A drone finds its heading from two satellite antennas held far apart. This part carries one of them out from the hub, and houses its receiver and leads.

Datum: the hub's middle, at its underside; x outward, z up.
- M3 threads in the underside at x = 83, and at x = 107, y = ±20. The hub's side is at x = 114.
- Leads come down at x = 99 through a grommet with a 15 mm flange.
- The receiver, 40 x 20 mm, has M2.5 screws at (169, -6) and (201, 6).
- The antenna stands upright, at least 240 mm out, on a jack with a 9 mm square body and a 6.35 mm thread.
- Nothing beyond x = 300. Receiver and antennas weigh about 60 g.
- Radio signals must pass. The inside must be open to service from below.
- 240 a year; no large mould can be paid for.

Radio signals rule out metal, and 240 a year don't pay for a mould of this size, so the boom is sintered in PA12. It is an open trough, which suits service from below and lets the loose powder fall out.

It runs from x = 75 to 269 and puts the antenna at 251. Under the hub it is 10 mm deep. Just past the hub's side it rises to 12 mm above the datum, which makes a 22 mm deep channel where nothing is in the way. The roof is 2.5 mm thick, or 1.7 mm in four shallow recesses, and the upper walls 2 mm; with 60 g to carry, stiffness matters more than strength.

The three M3 bolts pass through solid columns, so tightening doesn't crush the trough. A 16 mm hole clears the grommet. Two ribs hold the jack's square body while its nut is tightened. Columns with 3.5 mm holes take threaded inserts for the receiver and for a lid.

The part in FreeCAD (millimetres):

```python
"""Boom."""

import math
import FreeCAD as App
import Part
from FreeCAD import Vector

CLEAR = {2: 2.4, 2.5: 2.9, 3: 3.4, 4: 4.5}
HUB_HALF = 114
BOARD_T = 1.6
BOOM_HOLE = 99
BOOM_X = (75, 269)
BOOM_LOW = -10
BOOM_HIGH = 12
BOOM_WALL = 2.5
BOOM_EDGE = 0.8
BOOM_ROOT_HALF, BOOM_HALF = 24, 18
BOOM_BOLTS = [(83, 0), (107, -20), (107, 20)]
BOOM_SCREWS = [(x, s * y) for x, y in ((93, 12.5), (153, 13.5), (211, 13.5), (263, 13)) for s in (-1, 1)] + [(264, 0)]
GNSS_X = 251
JACK_HALF = 4.5
RECEIVER_Z = 2
RECEIVER_SCREWS = [(169, -6), (201, 6)]


def mirrored(half):
    """An outline that is symmetric about x, from its half at +y."""
    return half + [(p[0], -p[1], *p[2:]) for p in reversed(half)]


def rounded_corner(before, corner, after, r):
    """Where an arc of radius r leaves one leg of a corner, its middle, and where it meets the other."""
    u, v = (before - corner).normalize(), (after - corner).normalize()
    half = u.getAngle(v) / 2
    return corner + u * (r / math.tan(half)), corner + (u + v).normalize() * (r / math.sin(half) - r), corner + v * (r / math.tan(half))


def outline(points, z):
    """A closed counterclockwise wire at height z with its corners rounded by a point's third number."""
    if sum(a[0] * b[1] - a[1] * b[0] for a, b in zip(points, points[1:] + points[:1])) < 0:
        points = points[::-1]
    spots, radii = [Vector(p[0], p[1], z) for p in points], [p[2] if len(p) > 2 else 0 for p in points]
    corners = [rounded_corner(spots[i - 1], p, spots[(i + 1) % len(spots)], radii[i]) if radii[i] else (p,) for i, p in enumerate(spots)]
    edges = []
    for corner, following in zip(corners, corners[1:] + corners[:1]):
        if len(corner) == 3:
            edges.append(Part.Arc(*corner).toShape())
        if (corner[-1] - following[0]).Length > 1e-6:
            edges.append(Part.LineSegment(corner[-1], following[0]).toShape())
    return Part.Wire(edges)


def pad(points, z0, z1):
    return Part.Face(outline(points, z0)).extrude(Vector(0, 0, z1 - z0))


def cylinders(places, d, z0, z1):
    return [Part.makeCylinder(d / 2, z1 - z0, Vector(x, y, z0)) for x, y in places]


def boom_plan(inset=0):
    root, half = BOOM_ROOT_HALF - inset, BOOM_HALF - inset
    return mirrored([(BOOM_X[0] + inset, root, 9 - inset), (HUB_HALF + 2, root, 10), (146, half, 10), (BOOM_X[1] - inset, half, 5 - inset)])


def jack_ribs(x, y, z0, z1):
    """Two ribs that keep an antenna jack's square body from turning."""
    return [Part.makeBox(2 * JACK_HALF, 2, z1 - z0, Vector(x - JACK_HALF, y + low, z0))
            for low in (-JACK_HALF - 2.2, JACK_HALF + 0.2)]


start, waist, lean = HUB_HALF + 0.5, BOOM_LOW + 6, 2


def ridge(inset, z):
    taper = lean * (z - waist) / (BOOM_HIGH - waist) + 0.6 + inset
    return outline(mirrored([(start + inset, BOOM_HALF - taper, 1), (BOOM_X[1] - taper, BOOM_HALF - taper, 4.5 - inset)]), z)


boom = Part.makeLoft([ridge(0, waist), ridge(0, BOOM_HIGH)], True, False)
boom = boom.makeChamfer(BOOM_EDGE, [e for e in boom.Edges if e.CenterOfMass.z > BOOM_HIGH - 0.01])
boom = boom.fuse(pad(boom_plan(), BOOM_LOW, waist))
boom = boom.fuse(pad(mirrored([(BOOM_X[0], BOOM_ROOT_HALF, 9), (HUB_HALF + 2, BOOM_ROOT_HALF, 10), (146, BOOM_HALF - 3), (150, 10)]), waist, 0))
boom = boom.removeSplitter()

boom = boom.cut(Part.makeLoft([ridge(2, waist - 1), ridge(2, BOOM_HIGH - BOOM_WALL)], True, False))
boom = boom.cut(pad(boom_plan(BOOM_WALL + 0.5), BOOM_LOW, waist - 1))
boom = boom.cut(pad(mirrored([(BOOM_X[0] + 3, BOOM_ROOT_HALF - 3, 6), (HUB_HALF, BOOM_ROOT_HALF - 3, 6), (140, 13)]), waist - 1, -2))
for x in range(120, 230, 31):
    boom = boom.cut(pad(mirrored([(x, 9, 3), (x + 24, 9, 3)]), BOOM_HIGH - 0.8, BOOM_HIGH))

bosses = cylinders(BOOM_BOLTS, 7.6, BOOM_LOW, -1)
bosses += cylinders(BOOM_SCREWS[:2], 7, BOOM_LOW, -1)
bosses += cylinders(BOOM_SCREWS[2:], 7, BOOM_LOW, waist)
bosses += cylinders(RECEIVER_SCREWS, 7, RECEIVER_Z + BOARD_T, BOOM_HIGH - 1.5)
bosses += jack_ribs(GNSS_X, 0, BOOM_HIGH - BOOM_WALL - 4, BOOM_HIGH - BOOM_WALL)
boom = boom.fuse(bosses).removeSplitter()

bores = cylinders(BOOM_BOLTS, CLEAR[3], BOOM_LOW, 0)
bores += cylinders(BOOM_SCREWS, 3.5, BOOM_LOW, BOOM_LOW + 5)
bores += cylinders(RECEIVER_SCREWS, 3.5, RECEIVER_Z, RECEIVER_Z + BOARD_T + 5.5)
bores += cylinders([(BOOM_HOLE, 0)], 16, -3, 0)
bores += cylinders([(GNSS_X, 0)], 6.6, 0, BOOM_HIGH)
boom = boom.cut(bores).removeSplitter()

result = boom
Part.show(result)
```
